This part closes the top of a 0.1 kg toy camera drone and gives it a helicopter's roof, air scoop and tail ring; 100,000 are needed a year. Measured from the drone's centre, nose toward -y, it meets the lower shell on a seam at z = 0 that climbs behind y = 20 to z = 11.3 at y = 70, takes 1.4 mm tapping screws from below at x = 0, y = -61.5, -36, 44 and 75 (joints at z = 0, 12.5, 14 and 11.3; 3.8 mm of thread), lets out an arm 24 mm wide and 6 mm high about y = 0 on each side, and receives two 1.6 mm pegs in the ring at x = ±13.2, y = 86. It guides and retains a 6.4 mm power button at y = 16, whose 8.2 mm flange tops out at z = 23.4, and closes over a 3 mm lamp that faces aft at y = 83, z = 12. Wiring rises to about z = 17, and propeller tips pass 26 mm from the centreline.

In a drone of 0.1 kg every gram of shell counts, so I mould it in ABS with a 0.9 mm wall. The inside follows the scoop and the raised roof panels, because solid lumps there would sink and add mass.

The mould parts on the seam. All sides lean inward going up, and the bosses inside draw downward. Four bosses hang from the roof, 3.1 mm across at their free ends, with 1.1 mm pilots 5.8 mm deep, so the screws never bottom.

The arm notches are 24.4 x 6.2 mm, 0.2 mm clear of the arm. The button runs in a sleeve of 6.9 mm bore, too small for its flange. The sleeve ends at z = 24, 0.6 mm above the flange, so tolerances can't hold the button down. The lamp's half hole is open to the seam, so the shell drops straight over it. The ring is hollow underneath and takes the pegs.

The part in build123d (millimetres):

```python
"""Upper fuselage."""

import functools
import math
from bisect import bisect
from build123d import *

WALL = 0.9
DRAFT, CORE_DRAFT = 1, 0.7  # degrees: on walls, and on bosses and core pins
PLAY = 0.2  # between mouldings, a side
SMALL_PILOT = 1.1
SMALL_BOSS = 3.2
ROOF_PILOT_DEPTH = 5.8
SEAM_ROWS = [(20, 0), (28, 0.8), (35, 3.2), (42, 6.4), (50, 9.2), (60, 10.9), (70, 11.3)]  # y, z: the seam climbs to the tail
BEAM_ROWS = [(-70, 12.9), (-60, 14.4), (-48, 16), (-32, 17.7), (-17, 18.7), (0, 18.7), (14, 17.9), (26, 15.9), (37, 13.4), (48, 11), (60, 9), (72, 7.6), (85, 5.6)]  # y, half width on the seam
UPPER_ROWS = [  # y, then half width and height of the waist crease, the shoulder crease and the roof's edge, then the crown's height
    (-70, 12.5, 0.8, 11.4, 1.2, 9.8, 1.4, 1.6),
    (-60, 13.6, 4.2, 12.4, 6.6, 10.4, 7.7, 9),
    (-48, 14.9, 6, 12.7, 12.8, 10.8, 14.2, 15.3),
    (-37, 16.1, 6.7, 12.8, 16.8, 11, 18.3, 19.4),
    (-26, 16.8, 7, 12.7, 19.5, 10.9, 21.2, 22.2),
    (-15, 17.1, 7.2, 13.4, 18.2, 9.3, 23.4, 24.1),
    (-2, 17.1, 8, 13.7, 17.6, 8.4, 25.1, 25.8),
    (12, 16.6, 9.3, 12.3, 19.8, 7.7, 25.2, 25.9),
    (26, 14.6, 12.3, 10.4, 19.8, 6.6, 22.8, 23.6),
    (37, 12.2, 15.6, 8.6, 19.2, 5.4, 20.8, 21.6),
    (48, 10, 17.4, 7, 19.5, 3.9, 20.4, 20.8),
    (60, 8.1, 17.7, 5.9, 19.5, 3.4, 20.2, 20.5),
    (72, 6.8, 17.2, 5.1, 18.5, 3, 19, 19.2),
    (85, 5.1, 15.2, 3.9, 15.9, 2.4, 16.2, 16.3),
]
LOWER_ROWS = [  # y, half width and height of the chine and of the belly's edge
    (-70, 12.5, -2.9, 10.2, -3.7),
    (-60, 13.8, -4.4, 10, -7.9),
    (-50, 15, -5, 10.2, -12.6),
    (-39, 16.2, -5.6, 11.4, -16.2),
    (-27, 17.1, -5.9, 12.8, -16.4),
    (-15, 17.6, -6, 12.9, -16.4),
    (0, 17.6, -6, 12.9, -16.4),
    (19, 16.3, -6, 12.9, -16.4),
    (27, 14.9, -4.6, 12.2, -11),
    (37, 12.8, 0, 9.6, -3),
    (48, 10.6, 4.2, 7.6, 2.4),
    (60, 8.7, 7, 6, 5.6),
    (72, 7.4, 8.9, 5.2, 8),
    (85, 5.4, 9.8, 3.8, 9),
]
STATION = 5  # between the hull's sections
NOSE, NOSE_HALF, NOSE_RAKE = -67.6, 11.8, 16  # front face: y on the seam, half width, degrees
TAIL_END = 83
SCOOP_ROWS = [(-11.5, 8.5, 5.9, 28.5), (4, 8, 5.5, 28.5), (17, 7.2, 5, 27.5), (24, 6.6, 4.6, 24.6)]  # y, half width at its foot and top, height
SCOOP_FOOT, SCOOP_RAKE = 23.2, 30
INTAKE = [(4.4, -8.2), (6.6, -11.6)]  # half outline of the recess in the scoop's face
TONGUE = [(8, -9), (8.3, -17), (4.7, -33.7)]  # raised roof panel
ROOF_RAMP = [(5.8, -8), (5.6, -13.8), (3.4, -20.5)]  # sunk into that panel, ahead of the intake
TAIL_FAIRING = [(3.1, 48.5), (6, 43.5), (10.6, 37.5), (9, 48), (7, 62), (4.6, 76), (3.2, 82)]
NOSE_PANEL = [(3.8, -57.3), (9.3, -65.6)]  # sunk panel
RELIEF = 0.45
NOSE_DIMPLE = (13.7, -52, 6.1, 2.8)  # half-round recess on each cheek: x of its back, y, z of its floor, radius
HORN = [  # cheek ridge beside the windscreen: height, outline
    (0, [(10.4, -67.5), (12.3, -67.2), (13.9, -64.8), (15, -53), (10, -53)]),
    (4, [(10.6, -66.4), (12, -66.2), (13.4, -64.3), (14.3, -53), (10.2, -53)]),
    (12, [(11, -63), (11.5, -62.8), (12.1, -62), (12.3, -53), (11.2, -53)]),
]
HORN_TOP = [(-65, 7.3), (-54.3, 11.5), (-53.2, 10)]  # y, z
DOOR_LINE = [(-26, 21), (-33, 7), (-31.8, -1)]  # y, z
FLANK_LINE = [(-14, 7.6), (-1.6, 15.2), (10.7, 19.4)]  # y, z: a ledge that runs up into the shoulder crease
DOOR_GROOVE, FLANK_LEDGE = (0.5, 0.12), 0.15
RING_Z = SEAM_ROWS[-1][1]
RING_ABOVE = 3.2
RING_OUTSIDE = [(6.5, 68), (16.5, 84.6), (13.9, 101), (5, 111.3), (3, 109.9)]
RING_LEDGE = ([(6, 69), (7.4, 68.2), (16.3, 83), (15.2, 83.6)], 1.5)  # step on its front edges: outline, height
RING_OPENING = [(4.4, 79), (10.2, 86), (8.4, 101.6), (3.7, 105.6)]
SHOULDER = [  # the blister round each arm's root: height, outline
    (0, [(16, -20.5), (23.7, -13.6), (23.7, -11), (20, 13.4), (16, 15)]),
    (1, [(16, -20.4), (23.6, -13.6), (23.6, -11), (19.9, 13.4), (16, 14.9)]),
    (4.6, [(15.5, -18.5), (21.8, -13.4), (21.8, -11), (19.6, 13.3), (15.5, 14.8)]),
    (7.3, [(15, -15), (19.4, -13.2), (19.4, -11), (18.8, 13.2), (15, 14.4)]),
]
BODY_SCREWS = [(0, -61.5, 0), (0, -36, 12.5), (0, 44, 14), (0, 75, RING_Z)]  # x, y, height of the joint, close under the roof
LAMP_D = 3
LAMP_FLANGE = (3.8, 1)
LAMP_Y, LAMP_Z = TAIL_END - WALL - LAMP_FLANGE[1] - 0.4, RING_Z + 0.7  # it stands out of the tail's end into the ring, toward the pilot
ARM_ROOT_HALF = 12
ARM_ABOVE = (4, 6, 2.2)
BUTTON_Y = 16
BUTTON_D = 6.4
BUTTON_TOP = 28.7
BUTTON_SLEEVE, BUTTON_PLAY = 24, 0.25  # the sleeve's lower end, and the play a side in it


def slope(degrees):
    return math.tan(math.radians(degrees))


def read(rows, at):
    """The row at any place, on curves that pass through the given rows and never overshoot them."""
    at = min(max(at, rows[0][0]), rows[-1][0])
    rates = [[(v - u) / (b[0] - a[0]) for u, v in zip(a, b)] for a, b in zip(rows, rows[1:])]
    ways = [rates[0], *([2 * p * q / (p + q) if p * q > 0 else 0 for p, q in zip(a, b)] for a, b in zip(rates, rates[1:])), rates[-1]]
    k = min(bisect([row[0] for row in rows], at), len(rows) - 1) - 1
    step = rows[k + 1][0] - rows[k][0]
    t = (at - rows[k][0]) / step
    return [(1 + 2 * t) * (1 - t) ** 2 * a + t * (1 - t) ** 2 * step * p + t * t * (3 - 2 * t) * b + t * t * (t - 1) * step * q
            for a, b, p, q in zip(rows[k], rows[k + 1], ways[k], ways[k + 1])][1:]


def both_sides(half):
    """A closed outline from its half at +x."""
    return [*half, *[(-x, y) for x, y in reversed(half)]]


def rectangle(x0, x1, y0, y1):
    return [(x0, y0), (x1, y0), (x1, y1), (x0, y1)]


def inset(outline, by):
    """The outline with every side moved inward."""
    sides = list(zip(outline, outline[1:] + outline[:1]))
    turn = math.copysign(1, sum(a[0] * b[1] - b[0] * a[1] for a, b in sides))
    normals = [Vector(a[1] - b[1], b[0] - a[0]).normalized() * turn for a, b in sides]
    moves = [(m + n) * (by / (1 + m.dot(n))) for m, n in zip(normals[-1:] + normals, normals)]
    return [(x + move.X, y + move.Y) for (x, y), move in zip(outline, moves)]


def tiers(*levels):
    """A faceted solid through (height, outline) levels."""
    return Solid.make_loft([Wire.make_polygon([(x, y, z) for x, y in outline]) for z, outline in levels], ruled=True)


def block(outline, z0, z1, draft=DRAFT):
    """A rib, pad or pocket with this outline at z0, which narrows by its draft toward z1."""
    return tiers((z0, outline), (z1, inset(outline, abs(z1 - z0) * slope(draft))))


def post(x, y, z0, z1, d, draft=CORE_DRAFT):
    """A boss, peg or hole, d across at z0, which narrows by its draft toward z1."""
    base, height = Plane((x, y, z0), z_dir=(0, 0, z1 - z0)), abs(z1 - z0)
    return Solid.make_cone(d / 2, d / 2 - height * slope(draft), height, base) if draft else Solid.make_cylinder(d / 2, height, base)


def pilot(x, y, z0, z1, d, draft=CORE_DRAFT):
    """A cored hole, d across at half its depth, with a lead-in at its mouth z0."""
    return post(x, y, z0, z1, d + abs(z1 - z0) * slope(draft), draft).fuse(post(x, y, z0, z0 + math.copysign(0.3, z1 - z0), d + 0.4, 40))


def across(outline, x0, x1):
    """A side outline (y, z), drawn out along x."""
    return Solid.extrude(Face(Wire.make_polygon([(x0, y, z) for y, z in outline])), (x1 - x0, 0, 0))


def pair(shape):
    return [shape, shape.mirror(Plane.YZ)]


def seam_height(y):
    return read(SEAM_ROWS, y)[0]


def hull_corners(y, side):
    """Half a section of the upper (side 1) or lower (-1) hull, from just past the seam to the middle of roof or belly."""
    row = read(UPPER_ROWS if side > 0 else LOWER_ROWS, y)
    rim, corners = Vector(read(BEAM_ROWS, y)[0], seam_height(y)), [Vector(x, z) for x, z in zip(row[::2], row[1::2])]
    return [rim + (rim - corners[0]) * (2.5 / abs(rim.Y - corners[0].Y)), *corners, Vector(0, row[-1])]


def hull_section(y, side, depth):
    """The section at y, depth under the skin."""
    corners, before, after = (hull_corners(y + step, side) for step in (0, -1, 1))
    normals = [Vector(a.Y - b.Y, b.X - a.X).normalized() * side for a, b in zip(corners, corners[1:])]
    points = []
    for corner, a, b, m, n in zip(corners, before, after, [normals[0], *normals[:-1], Vector(0, -side)], [*normals, Vector(0, -side)]):
        rise = max(abs((b - a).dot(normal)) for normal in (m, n)) / 2
        point = corner + (m + n) * (depth * math.hypot(1, rise) / (1 + m.dot(n)))
        points.append(Vector(point.X, y, point.Y))
    *right, middle = points
    left = [Vector(-p.X, y, p.Z) for p in right]
    crown = Edge.make_three_point_arc(right[-1], middle, left[-1]) if side > 0 else Edge.make_line(right[-1], left[-1])
    chain = [*reversed(left), *right]
    return Wire([crown, *(Edge.make_line(a, b) for a, b in zip(chain, chain[1:]))])


@functools.cache
def hull(side, depth=0):
    """The creased hull, depth under its skin, with the raked nose and the tail's end."""
    smooth = Solid.make_loft([hull_section(y, side, depth) for y in range(BEAM_ROWS[0][0], BEAM_ROWS[-1][0] + 1, STATION)])
    plan = inset(both_sides([(NOSE_HALF, NOSE), (NOSE_HALF + 30, NOSE + 42), (NOSE_HALF + 30, 0)]), depth / math.cos(math.radians(NOSE_RAKE)))
    nose = block(inset(plan, -4 * slope(NOSE_RAKE)), -4 * side, 32 * side, NOSE_RAKE)
    end = TAIL_END - depth * 1.15
    tail = across([(-10, -side * 30), (end + (side * RING_Z + 30) * slope(5), -side * 30), (end + (side * RING_Z - 32) * slope(5), side * 32), (-10, side * 32)], -25, 25)
    return (smooth & nose.fuse(tail)).solid()


@functools.cache
def under_seam():
    """All that lies below the seam."""
    with BuildPart() as below:
        with BuildSketch(Plane.YZ):
            with BuildLine():
                Spline(*SEAM_ROWS, tangents=[(1, 0), (1, 0)])
                Polyline(SEAM_ROWS[-1], (150, RING_Z), (150, -60), (-110, -60), (-110, 0), SEAM_ROWS[0])
            make_face()
        extrude(amount=70, both=True)
    return below.part


def scoop(depth=0):
    """The air scoop on the roof."""
    sections = []
    for y, foot, top, z in SCOOP_ROWS:
        lean = (foot - top) / (SCOOP_ROWS[0][3] - SCOOP_FOOT)
        outline = inset(both_sides([(top + lean * (z - 19), 19), (top, z - depth * 0.15)]), depth * 1.1)
        sections.append(Wire.make_polygon([(x, y, z) for x, z in outline]))
    front, rear = SCOOP_ROWS[0][0] + depth * 1.9, SCOOP_ROWS[-1][0] - 0.2 - depth * 1.1
    rake = slope(SCOOP_RAKE)
    return (Solid.make_loft(sections) & across([(front + 0.2, 21.5 - depth), (front + 0.2, SCOOP_FOOT), (front + 0.2 + 8 * rake, SCOOP_FOOT + 8), (rear - 1, SCOOP_FOOT + 8), (rear, 21.5 - depth)], -12, 12)).solid()


def roof_panel(half, low):
    """A panel that stands proud of the roof."""
    return block(both_sides(half), low, 30, 2) & hull(1, -RELIEF)


def tail_ring(height):
    """Half of the tail's ring: its outside leans in and its opening is bevelled."""
    return block(both_sides(RING_OUTSIDE), RING_Z, RING_Z + height, 10) - block(both_sides(RING_OPENING), RING_Z, RING_Z + height, -18)


def lamp_notch(side):
    """Half of the lamp's hole in the tail's end wall; the upper half is open to the seam"""
    half, y = LAMP_D / 2 + 0.05, LAMP_Y + LAMP_FLANGE[1] - 0.2
    hole = Solid.make_cylinder(half, 2, Plane((0, y, LAMP_Z), z_dir=(0, 1, 0)))
    return hole.fuse(block(rectangle(-half, half, y, y + 2), LAMP_Z, RING_Z - 0.5, 0)) if side > 0 else hole


def ring_groove(depth=WALL):
    """The hollow under the upper ring."""
    top = RING_Z + RING_ABOVE - depth
    return block(inset(both_sides(RING_OUTSIDE), depth + 0.05), RING_Z, top, 10) - block(inset(both_sides(RING_OPENING), -depth - 0.1), RING_Z, top, -18)


def arm_opening(height):
    """The notch that each arm passes."""
    half = ARM_ROOT_HALF + PLAY
    return across([(-half, -math.copysign(1, height)), (half, -math.copysign(1, height)), (half - abs(height) * slope(DRAFT), height), (abs(height) * slope(DRAFT) - half, height)], 12, SHOULDER[0][1][1][0] + 0.4)


def shoulder_core(height):
    """Cores out the thick corner of the shoulder"""
    y = -ARM_ROOT_HALF - PLAY - WALL - 0.1
    return tiers((-math.copysign(0.5, height), [(15, y), (22, y), (15, -19.4)]), (height, [(15, y - 0.1), (20.2, y - 0.1), (15, -17.8)]))


def button_hole():
    return post(0, BUTTON_Y, BUTTON_SLEEVE, BUTTON_TOP + 1, BUTTON_D + 2 * BUTTON_PLAY, -CORE_DRAFT)


def upper_room(depth=WALL):
    """The inside of the upper shell; the skin stays a full wall thick under the sunk panel."""
    pad = block(inset(both_sides(NOSE_PANEL), -1.4), -1, 12, -DRAFT) - hull(1, depth * 1.1 + RELIEF)
    return [hull(1, depth) - pad - pair(nose_dimple(depth)), scoop(depth), ring_groove(depth), *panel_cores(depth)]


def panel_cores(depth):
    """The wall follows the raised panels, so that they don't sink"""
    tongue, fairing = (block(inset(both_sides(half), depth), 10, 30, 2) & hull(1, depth - RELIEF + 0.15) for half in (TONGUE, TAIL_FAIRING))
    return [tongue - block(inset(both_sides(ROOF_RAMP), -depth), 9, 30, -DRAFT), fairing]


def nose_dimple(grown=0):
    back, y, z, radius = NOSE_DIMPLE
    return post(back + radius, y, z - grown, z + 6, 2 * (radius + grown), DRAFT if grown else -DRAFT)


def upper_recesses():
    """The nose's sunk panel and dimples, the scoop's intake, and the lines of doors and flanks."""
    panel = block(both_sides(NOSE_PANEL), 2, 12, -DRAFT) - hull(1, RELIEF)
    front = SCOOP_ROWS[0][0] + 0.8
    intake = block(both_sides(INTAKE), 25.4, 31, -DRAFT) & across([(front - 3, SCOOP_FOOT), (front, SCOOP_FOOT), (front + 8 * slope(SCOOP_RAKE), SCOOP_FOOT + 8), (front - 3, SCOOP_FOOT + 8)], -9, 9)
    width, deep = DOOR_GROOVE
    line = across([*DOOR_LINE, *[(y + width, z) for y, z in reversed(DOOR_LINE)]], 11.4, 22) - hull(1, deep)
    return [panel, intake, *pair(line), *pair(flank_ledge()), *pair(nose_dimple())]


def flank_ledge():
    """It runs out upward, along the pull."""
    (first, _), (last, _), sections = FLANK_LINE[0], FLANK_LINE[-1], []
    for y in (first + (last - first) * k / 8 for k in range(9)):
        (z,), (waist, low, shoulder, high, *_) = read(FLANK_LINE, y), read(UPPER_ROWS, y)
        x = waist + (shoulder - waist) * (z - low) / (high - low) - FLANK_LEDGE
        sections.append(Wire.make_polygon([(x, y, z), (x + 1, y, z), (x - 2 * slope(DRAFT), y, z + 2)]))
    return Solid.make_loft(sections)


with BuildPart() as shell:
    add(hull(1))
    add([roof_panel(TONGUE, 17) - block(both_sides(ROOF_RAMP), 20, 30, -DRAFT), roof_panel(TAIL_FAIRING, 15), scoop()])
    add(pair(tiers(*HORN) & across([(-70, -1), (-70, HORN_TOP[0][1] - 2), *HORN_TOP, (HORN_TOP[-1][0], -1)], 5, 20)))
    add(pair(tiers(*SHOULDER)))
    add([tail_ring(RING_ABOVE), *pair(block(RING_LEDGE[0], RING_Z - 0.5, RING_Z + RING_LEDGE[1], 3))])
    add(under_seam(), mode=Mode.SUBTRACT)
    add(upper_room(), mode=Mode.SUBTRACT)
    add([*upper_recesses(), lamp_notch(1)], mode=Mode.SUBTRACT)
    add(pair(arm_opening(ARM_ABOVE[1] + PLAY)) + pair(shoulder_core(3.6)), mode=Mode.SUBTRACT)
    # Screw bosses
    add([post(x, y, z, 26, SMALL_BOSS - 0.1, -CORE_DRAFT) & hull(1, WALL / 4) for x, y, z in BODY_SCREWS])
    add([pilot(x, y, z, z + ROOF_PILOT_DEPTH, SMALL_PILOT) for x, y, z in BODY_SCREWS], mode=Mode.SUBTRACT)
    # Sleeve that guides the power button and keeps it captive
    add(post(0, BUTTON_Y, BUTTON_SLEEVE, BUTTON_TOP, BUTTON_D + 2 * (BUTTON_PLAY + WALL), -2) & scoop(WALL / 2))
    add(button_hole(), mode=Mode.SUBTRACT)

result = shell.part
```
